The tray of a laboratory shaker stands on four rubber columns that pass through a closed bay with mains electrics. Spilt liquid that runs down a column has to cross the bay without wetting it; this part makes the passage.
- Bay floor: a steel plate with a round seat, 44 mm across and 2 mm deep. An 8 mm outlet lies 14 mm off the seat's centre.
- Bay roof: painted sheet steel with a 36 mm opening on the same axis. Its underside is 62.5 mm above the seat's floor, and may sit 0.5 mm higher.
- The column is 16 mm across and sways 1.8 mm in every direction. It must not touch.
- Both ends closed against drips.
- Water, mild detergent and 70% ethanol, at 5 to 40 °C.
- 2,400 a year.

A soft tube that is slightly too long is squeezed tight at both ends. It is cut from extruded EPDM hose, which stands water, detergent and ethanol and needs no mould.

The length is 63.5 mm for a space of 62.5 mm. That gives 1 mm of squeeze, and 0.5 mm is left if the roof sits high.

The outside is 44 mm, to fit the seat. The wall is 3 mm, so the bore is 38 mm. The roof's 36 mm opening then ends 1 mm inside the bore all round, and drips fall into the tube. The outlet's far edge is 14 + 4 = 18 mm from the centre, also 1 mm inside the bore. A 4 mm wall would use up both margins. The swaying column keeps 19 - 8 - 1.8 = 9.2 mm of air.

The model, in OpenSCAD:

```openscad
// Drain sleeve. Squeezed between base and housing round a support: it leads spills past the electrics and out through the base

$fn = 96;

SHEET = 1.5;
BASE_T = 15;
FOOT_H = 8;
DECK = FOOT_H + BASE_T;
POCKET = 2;  // depth of the milled seat in the bay floor
SEAT_Z = DECK - POCKET;
HOUSING_H = 62;
DRAIN_D = 44;
DRAIN_WALL = 3;
DRAIN_SQUEEZE = 1;
DRAIN_L = DECK + HOUSING_H - SHEET - SEAT_Z + DRAIN_SQUEEZE;
eps = 0.01;

module sleeve() {
    difference() {
        cylinder(h = DRAIN_L, r = DRAIN_D / 2);
        translate([0, 0, -eps])
            cylinder(h = DRAIN_L + 2 * eps, r = DRAIN_D / 2 - DRAIN_WALL);
    }
}

sleeve();
```
